- One of four uprights in the trunk frame of a small humanoid robot, standing at the corners of a 56 × 100 mm rectangle.
- It holds two decks 92 mm apart. Each deck has a 3.4 mm hole on the post's axis.
- A side plate, 2.5 mm thick, bears on its outer side face and is held 16 and 76 mm above the lower deck.
- A body shell with 3 mm lugs bears on its front or rear face and is held 24 and 68 mm up. Shells come off for service.
- The battery tray's mouth stands 4.1 mm from the post's axis, on the inner side.
- Load: a quarter of about 6 kg, plus walking shocks; the side plates stop the frame from leaning forward or back, but not sideways.
- 400 a year. Assemblers should not have to sort them by corner.

The tray leaves 4.1 mm beside the axis, so the largest handy stock is 8 mm square bar. It gives flat seats for plates and shells and leaves 2.5 mm of wall beside an M3 thread. At about 15 N each, strength decides nothing. Sideways, where the plates do not help, a shock as large as the whole 60 N bends each post with 15 N × 46 mm = 0.69 N·m. That is about 8 MPa, and 6061-T6 yields at some 240 MPa.

The bar is sawn to 92 mm from 6061, then drilled and tapped in a jig. Each end has an M3 thread 10 mm deep.

The cross holes are tapped right through, so a plate or shell can be screwed on from either side. Those for the plates lie 16 mm from each end and those for the shells 24 mm. Both pairs are symmetrical about the middle, so one part fits all four corners either way up.

The two directions are 8 mm apart in height, so their holes do not meet. The nearest cross hole starts 14.5 mm from the end, clear of the end thread.

The part in CadQuery (millimetres):

```python
"""Post."""

import cadquery as cq

POST = 8
POST_LENGTH = 92
SIDE_HOLES, SHELL_HOLES = (16, 76), (24, 68)                       # up a post

post = (
    cq.Workplane("XY")
    .box(POST, POST, POST_LENGTH, centered=(True, True, False))
    .faces("<Z").workplane(origin=(0, 0, 0)).hole(3, 10)
    .faces(">Z").workplane(origin=(0, 0, 0)).hole(3, 10)
    .faces(">X").workplane(origin=(0, 0, 0))
    .pushPoints([(0, h) for h in SIDE_HOLES]).hole(3)
    .faces(">Y").workplane(origin=(0, 0, 0))
    .pushPoints([(0, h) for h in SHELL_HOLES]).hole(3)
)

result = post
```
